- Fixes a small sensor magnet, 4 mm across and 2 thick, to the end of a thin rod that reports a robot joint's output angle.
- Datum z = 0: the magnet's outer face, read by a sensor 1 mm away.
- Rod: 2 mm stainless, with a tip 1.5 across from z 2.2 to 3.8 and a shoulder at z 3.8. The magnet's distance must come out right without a gauge.
- A threaded part, M6 × 0.5 with a 5.5 core, has to slide over this piece during assembly. Afterwards it spins round it at 2,500 rpm.
- The load is next to nothing: the magnet weighs 0.2 g and turns at 100 rpm. The field must not be disturbed.
- Dry electronics space; 1,000 a year.

With almost no load, the cup only has to place the magnet and stay out of its field. Aluminium 6061-T6 does both, and the part is turned complete from bar.

One end has a pocket 4.04 across and 2 deep, so the magnet sits flush, with 0.02 all round for adhesive. The other end has a 1.55 bore for the rod's tip. The cup is 3.8 long and stops on the rod's shoulder, which sets the magnet's face at z = 0 without measuring. The tip ends 0.2 short of the magnet, so it cannot push it out, and spare adhesive has somewhere to go.

The outside is 5 mm. That leaves a wall of 0.48 round the magnet, and 0.25 on each side when the M6 thread slides over. The corner at the rod's end has a larger chamfer than the one at the magnet's face.

CAD program (CadQuery, mm):

```python
"""Disc magnet cup."""

import cadquery as cq

EDGE = 0.2                                   # broken edges and seams
BOND = 0.04                                  # room for adhesive in a round seat
MAGNET_H = 2
DISC_MAGNET_D = 4
CUP_D = 5
CUP_L = 3.8
CUP_BORE = 1.55

cup = (
    cq.Workplane("XY")
    .circle(CUP_D / 2)
    .extrude(CUP_L)
    .faces("<Z").edges().chamfer(EDGE / 2)
    .faces(">Z").edges().chamfer(EDGE)
    .faces("<Z").workplane(origin=(0, 0, 0))
    .cboreHole(CUP_BORE, DISC_MAGNET_D + BOND, MAGNET_H)
)

result = cup
```
